Where a fan's scroll begins, a lip must split the air that goes out from the air that goes round again. Please design that lip.

Origin at the shaft, x positive away from the outlet, y up. The wheel is 630 mm across and has 12 blades at 1,450 rpm. The scroll's flat sides are 420 mm apart inside. The outlet's floor is at y = 95 and ends at the duct flange, x = −412. The scroll's curved wall, 3 mm thick, starts with its inner face at (−365.9, 42.4). There it runs upwards and leans 15° towards the wheel.

Keep at least 45 mm from the wheel, or the blades' passing will be loud. The air leaves at up to 18 m/s and carries dust. 150 a year.

Two straight runs settle most of the shape: the outlet's floor, level at y = 95, and the curved wall carried on along its tangent. They meet at 75°, so a single bend in a strip of sheet makes the whole lip.

I use 3 mm S235, the same thickness as the wall it butts against, so the two weld edge to edge without a step in the air. The strip is 420 mm wide and fits between the sides, where it is welded along both edges.

The bend is 9 mm in radius on the air side and 6 mm inside. A sharp edge would be noisier and would wear first in dusty air. The rounded nose comes to about 50 mm from the wheel, which keeps the 45 mm asked for.

The flats beside the bend are about 48 and 43 mm long, enough for the press brake's die to hold.

The part in CadQuery (millimetres):

```python
"""Tongue."""

from math import cos, radians, sin, tan

import cadquery as cq

SKIN = 3
WIDTH = 420
R1, R2, R3 = 415, 520, 580
DRAIN_FLAT = 30
C1 = cq.Vector(35, -65)
C2 = C1 + cq.Vector(DRAIN_FLAT, R2 - R1)
C3 = C2 + cq.Vector(R2 - R3, 0)
ROOF, OUTLET_H, OUTLET_Y = C3.y + R3, 525, -412
TONGUE_LEAN, TONGUE_R = 15, 6
lean = radians(TONGUE_LEAN)
SPIRAL_START = C1 + cq.Vector(-R1 * cos(lean), R1 * sin(lean))

floor = ROOF - OUTLET_H
nose = (SPIRAL_START.x + (floor - SPIRAL_START.y) * tan(lean), floor)
inner_nose = (nose[0] - SKIN * tan(radians(90 + TONGUE_LEAN) / 2), floor - SKIN)

# The folded sheet with sharp corners, then its bend
tongue = (
    cq.Workplane("XY")
    .polyline(
        [
            (OUTLET_Y, floor),
            nose,
            (SPIRAL_START.x, SPIRAL_START.y),
            (SPIRAL_START.x - SKIN * cos(lean), SPIRAL_START.y + SKIN * sin(lean)),
            inner_nose,
            (OUTLET_Y, floor - SKIN),
        ]
    )
    .close()
    .extrude(WIDTH)
    .edges(cq.selectors.NearestToPointSelector((*nose, WIDTH / 2)))
    .fillet(TONGUE_R + SKIN)
    .edges(cq.selectors.NearestToPointSelector((*inner_nose, WIDTH / 2)))
    .fillet(TONGUE_R)
)

result = tongue
```
